Three leads run from a drone's arm tube into a sealed electronics bay. This part keeps water out where they enter.
- Datum: the seat's open face, on its axis, depth counted toward the bay.
- The seat is 18 mm in bore and 8 mm deep; a 15 mm bore goes on for 7.5 mm to the bay.
- Two leads of 4.4 mm lie at (±3, 1.6) and one of 2.5 mm at (0, −3.5).
- A 2 mm plate with a 14 mm hole is screwed down flat on the open face.
- It must hold the leads against a tug of 50 N.
- Spray, daily hosing and warmth from the electronics.
- 1,500 a year.

Silicone stays soft in the warmth of the bay, and compression moulding forms the stepped plug with its three holes in one shot.

The plug is 19.4 mm across for the 18 mm seat, so it is squeezed 0.7 mm all round. Its holes are 0.2 mm smaller than their leads. It also stands 0.6 mm proud of the seat. When the plate is screwed down flat, that excess is pushed in and tightens the rubber on both the bore and the leads, as in a gland. This gives the grip against a tug; the 50 N are to be tested.

A 13.8 mm nose lines the plate's hole and reaches 1 mm beyond it, so the leads never touch the metal edge. A 14.8 mm tail does the same through the 15 mm bore as far as the bay. A 1.2 mm chamfer starts the plug into its seat.

CAD program (CadQuery, mm):

```python
"""Cable seal. Grips the three leads and is squeezed in its bore."""

import cadquery as cq

SEAL_D, SEAL_L, SEAL_SQUEEZE, CABLE_WAY_D = 18, 8, 0.7, 15
SEAL_NOSE, SEAL_TAIL, SEAL_GRIP = 3, 7.5, 0.2  # the nose lines the cable clamp, and the tail the cable way; holes are tight on their leads
SEAL_PROUD = 0.6  # the cable clamp presses this much of the seal into its seat, as in a gland
GLAND_BORE = 14
SUPPLY_D = 4.4
SIGNAL_D = 2.5
SUPPLY_Y, SUPPLY_DZ, SIGNAL_DZ = 3, 1.6, -3.5  # the leads in the seal


def half_section(points):
    """The section that a round piece is revolved from, as (radius, z)."""
    return cq.Workplane("XZ").polyline(points).close()


SEAL_HOLES = [(x, y, d - SEAL_GRIP) for x, y, d in ((SUPPLY_Y, SUPPLY_DZ, SUPPLY_D), (-SUPPLY_Y, SUPPLY_DZ, SUPPLY_D), (0, SIGNAL_DZ, SIGNAL_D))]

nose, plug, tail, end = GLAND_BORE / 2 - 0.1, SEAL_D / 2 + SEAL_SQUEEZE, CABLE_WAY_D / 2 - 0.1, SEAL_L + SEAL_TAIL
seal = half_section([(0, -SEAL_NOSE), (nose - 0.2, -SEAL_NOSE), (nose, -SEAL_PROUD), (plug, -SEAL_PROUD), (plug, SEAL_L - 1.2), (plug - 1.2, SEAL_L),
                     (tail, SEAL_L), (tail - 0.2, end), (0, end)]).revolve(360, (0, 0, 0), (0, 1, 0))
for x, y, d in SEAL_HOLES:
    seal = seal.cut(cq.Workplane("XY", origin=(x, y, -SEAL_NOSE)).circle(d / 2).extrude(end + SEAL_NOSE))

result = seal
```
